Design the spring that connects one blade of an RJ45 plug to a circuit board. Measure from the port face rearward and from its lower edge upward, in mm.

- Board: from 3.2 to 4.2 high, with a 0.7 plated hole 7.5 behind the face. The spring enters from below and is soldered.
- Holder: a groove with its floor at 1.9 can grip the part from 5.5 to 7.5 behind the face.
- Front wall of the room: 1.3 behind the face.
- Plug, when home: blade surface at about 5.8 high, met about 8 behind the face. Ahead of 5.7 the plug's plastic comes down to 5.2 and must not be touched.
- Guide for the free end: a slot 0.6 wide, from 8.5 to 9.9 behind the face, closed at 7.37 high.
- Neighbours at 1.02 pitch.
- At least 1 N on the blade, 1.5 A, 2,000 matings.
- Four a jack: 2,000,000 a year.

There are only about 4 mm between the grip and the front wall, too short for a straight spring. I fold it back: a beam runs forward, turns through a nose of 0.9 inside radius, twice the thickness, and returns over itself.

The return rises at 14 degrees, low enough to stay under the plug's plastic once pressed. From a knee 5.5 behind the face it climbs at 25 degrees to meet the blade. The tip ends at 10.1, just through its guide slot.

The section is 0.45 square phosphor bronze of spring temper, stamped, formed and gold-plated over nickel for the wiping contact. It passes the 0.7 hole corner to corner (0.64). The tail stands 0.3 above the board for the solder.

At the intended 1.25 N the nose sees 1.25 x 6.5 / (0.45³ / 6) = 535 MPa, reckoned as a straight bar. The tight bend raises this by 15% at its inner face, to 617 MPa, against a yield of 700. That face yields from 1.42 N, which a blade about 0.1 lower already brings. Plug tolerances can thus use up the whole margin, so set and life need testing.

The part in OpenSCAD (millimetres):

```openscad
// Short contact.

$fn = 96;

CONTACT_T = 0.45;
CONTACT_R = 0.9;
CONTACT_SLOPE = 14;
CONTACT_RAMP = 25;
CONTACT_NOSE = -1.65;
CONTACT_KNEE = -5.5;
CONTACT_TIP = -10.1;
SHORT_TAIL = -7.5;
TAIL_TOP = 4.5;
GROOVE_Z = 1.9;

function unit(v) = v / norm(v);

// The arc at corner b, on the way from a to c.
function bend(a, b, c, offset, radius) =
    let (
        u = unit(b - a),
        v = unit(c - b),
        angle = atan2(cross(u, v), u * v),
        turn = sign(angle),
        center = b + unit(v - u) * radius / cos(angle / 2),
        r = radius - turn * offset,
        heading = atan2(u.y, u.x),
        steps = ceil($fn * abs(angle) / 360)
    )
    [for (i = [0:steps])
        let (h = heading + angle * i / steps)
        center + turn * r * [sin(h), -cos(h)]];

// The point beside p, to the left of the direction d.
function beside(p, d, offset) = p + offset * unit([-d.y, d.x]);

// One side of a bent strip: its first point, its bends and its last point.
function strip_side(points, offset, radius) =
    let (last = len(points) - 1)
    [
        beside(points[0], points[1] - points[0], offset),
        for (i = [1:last - 1])
            each bend(points[i - 1], points[i], points[i + 1], offset, radius),
        beside(points[last], points[last] - points[last - 1], offset)
    ];

// The section of a bent strip, from the corners of its middle line.
module formed(points, t, r) {
    left = strip_side(points, t / 2, r + t / 2);
    right = strip_side(points, -t / 2, r + t / 2);
    polygon(concat(left, [for (i = [len(right) - 1:-1:0]) right[i]]));
}

BEAM_Z = GROOVE_Z + CONTACT_T / 2;
COIL_R = CONTACT_R + CONTACT_T / 2;
CONTACT_APEX = CONTACT_NOSE - COIL_R + COIL_R / tan(CONTACT_SLOPE / 2);
KNEE_Z = BEAM_Z + (CONTACT_APEX - CONTACT_KNEE) * tan(CONTACT_SLOPE);

function contact_height(y) = KNEE_Z + (CONTACT_KNEE - y) * tan(CONTACT_RAMP);

// Tail, beam, nose, a low slope that stays under the plug's body, and from the knee a ramp that rises to its blade.
function contact_line(tail_y) = [
    [tail_y, TAIL_TOP],
    [tail_y, BEAM_Z],
    [CONTACT_APEX, BEAM_Z],
    [CONTACT_KNEE, KNEE_Z],
    [CONTACT_TIP, contact_height(CONTACT_TIP)]
];

module spring(tail_y) {
    rotate([90, 0, 90])
        linear_extrude(height = CONTACT_T, center = true)
            formed(contact_line(tail_y), CONTACT_T, CONTACT_R);
}

spring(SHORT_TAIL);
```
